This is one of two side members that hang a steered, sprung robot wheel from the crown above its tyre. The pair lie against the crown's flanks, 29 mm apart.

The datum is the lower link pivot, with x toward the wheel and y up:
- link pivots at (0, 0) and (0, 28), in flanged bushes 10 mm outside;
- crown screws at (31.9, 84.05) and (26.4, 74.5), with ground 6 mm shoulders, in truth 5.98 mm, that locate the strut;
- an M5 screw at (−1.5, 14), into a spacer that ties the pair.

The links run outside the struts, and the outer faces must be 38 mm apart, because they set the links' end play. Any strut has to fit any crown, whose own 6 mm holes are held in position within 0.03 mm; we need 480 a year.

The tyre meets the floor at (66.9, −72). One strut takes half of 150 N upward and 120 N outward there. The links are 37 mm long and slope 14° down toward the wheel. A sprung damper stands on the lower one, 15 mm from its pivot, and pushes up on the crown at (20.9, 65). Floors are dry and dusty.

The two widths leave (38 − 29) / 2 = 4.5 mm for the strut, and that thickness has to be true. I cut it by laser from 4.76 mm S355 plate, finish the holes on the mill and grind it to 4.5 mm. Zinc protects it.

Bending peaks at the lower crown screw. The floor contact lies 40.5 mm across and 146.5 mm below it, which gives 75 × 40.5 + 60 × 146.5 = 11.8 N m. The damper holds the link with (75 × 35.9 + 60 × 9.0) / 14.8 = 218 N for each strut; its line passes 4.6 mm from the screw and adds 1.0 N m, so the moment is 12.8 N m. The arm is 12 mm wide, and with the 6 mm hole taken out that gives about 136 MPa, some 38% of yield; a knock three times as hard would pass it by about 15%. The screws, 11 mm apart, carry about 1,170 N (upper) and 1,280 N (lower) in shear on their shoulders.

Those two holes are 6 H7, held in position within 0.04 mm. If both were round, that wouldn't let any strut fit any crown: the distances between the holes can differ by 0.04 + 0.03 = 0.07 mm, and the shoulders' play takes up only 0.02 mm at each screw, 0.04 mm in all. So the upper hole is lengthened to 6.2 mm along the line of the two, which gives 0.1 mm more each way, 0.14 mm in all; it stays 6 H7 across, where the load comes. Struts then shouldn't need pairing with crowns; that is to be tried with the link pins in, because errors across the line still turn the strut. The foot widens to 16 mm, which leaves 3 mm of steel round each bush. The spacer's hole is a plain 5.5 mm clearance hole, since it locates nothing.

The part in CadQuery (millimetres):

```python
"""Strut."""

from math import atan2, cos, degrees, dist, radians, sin
import cadquery as cq

CLEAR = {2.5: 2.9, 3: 3.4, 4: 4.5, 5: 5.5, 6: 6.6}  # ISO 273
TYRE_R = 77
UPRIGHT_X = (-38, -24)
LINK_L = 37
LINK_DROOP = 14
LINK_GAP = 28
BUSH_D = 10
STRUT_T, STRUT_LEAN, STRUT_TOP, STRUT_PITCH = 4.5, 30, (-35, 156), 11
FITTED_D, FITTED_SLOT = 6, 6.2  # the crown screws' shoulders, and the length of the upper one's hole
SPACER_BACK = 1.5
OUTER_PIVOTS = [(sum(UPRIGHT_X) / 2, TYRE_R + s * LINK_GAP / 2) for s in (-1, 1)]
INNER_PIVOTS = [(x - LINK_L * cos(radians(LINK_DROOP)), z + LINK_L * sin(radians(LINK_DROOP))) for x, z in OUTER_PIVOTS]
STRUT_HOLES = [(STRUT_TOP[0] - k * STRUT_PITCH * sin(radians(STRUT_LEAN)), STRUT_TOP[1] - k * STRUT_PITCH * cos(radians(STRUT_LEAN))) for k in range(3)]
SPACER_AT = (INNER_PIVOTS[0][0] - SPACER_BACK, INNER_PIVOTS[0][1] + LINK_GAP / 2)


def slit(a, b, width, t):
    """A bar with round ends from a to b."""
    return (
        cq.Workplane("XY")
        .pushPoints([((a[0] + b[0]) / 2, (a[1] + b[1]) / 2)])
        .slot2D(dist(a, b) + width, width, degrees(atan2(b[1] - a[1], b[0] - a[0])))
        .extrude(t)
    )


def make_strut(t=STRUT_T):
    """Lies flat: x outward, y up. The origin is where the tyre meets the floor; the lower link pivot is at (-66.9, 71.95).
    It is ground to thickness, which sets the links' end play."""
    return (
        slit(STRUT_TOP, INNER_PIVOTS[1], 12, t)
        .union(slit(*INNER_PIVOTS, 16, t))
        .pushPoints([STRUT_HOLES[0]])  # longer toward the lower hole, so that any strut fits any crown
        .slot2D(FITTED_SLOT, FITTED_D, 90 - STRUT_LEAN)
        .cutThruAll()
        .pushPoints([STRUT_HOLES[1]])
        .circle(FITTED_D / 2)
        .cutThruAll()
        .pushPoints(INNER_PIVOTS)
        .circle(BUSH_D / 2)
        .cutThruAll()
        .pushPoints([SPACER_AT])
        .circle(CLEAR[5] / 2)
        .cutThruAll()
    )


result = make_strut()
```
